A ring centres a gripper's flange disc on the robot while four screws and a pin carry the load. Datum: the joint face between disc and robot.

- Robot side: a recess of 31.5 H7, at least 5 mm deep. The ring must slide in by hand.
- Disc side: a seat of 20 H7, 3.5 mm deep. The ring stays in the disc when the gripper comes off.
- A screw head 8.5 mm wide sits in the middle of the disc, level with the joint face. A key must reach it with the ring in place.
- The ring must not hold the two faces apart.
- 1,000 a year. The ring is shut inside the joint; the gripper round it is wiped down daily.

Two diameters on one axis do the whole job, so the ring is turned, with both seats cut in one set-up. Any offset between them would shift the gripper on the robot.

The head measures 31.47 mm, which slides into the 31.5 H7 recess. It is 4 mm high and so stays off the recess's floor. The foot measures 20.04 mm and presses into the disc. At 3 mm it is shorter than its 3.5 mm seat, so the shoulder lands on the disc's face.

A 16 mm bore leaves a 2 mm wall at the foot and plenty of room round the 8.5 mm screw head. Chamfers of 0.5 mm at both ends lead the ring in.

The ring carries no working load, so 6061 bar is strong enough. It is left bare, because a coating would change both fits.

CAD program (build123d, mm):

```python
"""Centring ring."""

from build123d import *

LEAD_IN = 0.5
RING_D, RING_PLAY, RING_H, RING_BORE = 31.5, 0.03, 4, 16
RING_SEAT_D = 20
RING_FOOT = 3
RING_PRESS = 0.04
ON_BASE = (Align.CENTER, Align.CENTER, Align.MIN)
UNDER_TOP = (Align.CENTER, Align.CENTER, Align.MAX)

with BuildPart() as ring:
    Cylinder((RING_D - RING_PLAY) / 2, RING_H, align=ON_BASE)
    Cylinder((RING_SEAT_D + RING_PRESS) / 2, RING_FOOT, align=UNDER_TOP)
    rims = ring.edges().filter_by(GeomType.CIRCLE).group_by(Axis.Z)
    chamfer(rims[0] + rims[-1], LEAD_IN)
    Hole(RING_BORE / 2)

result = ring.part
```
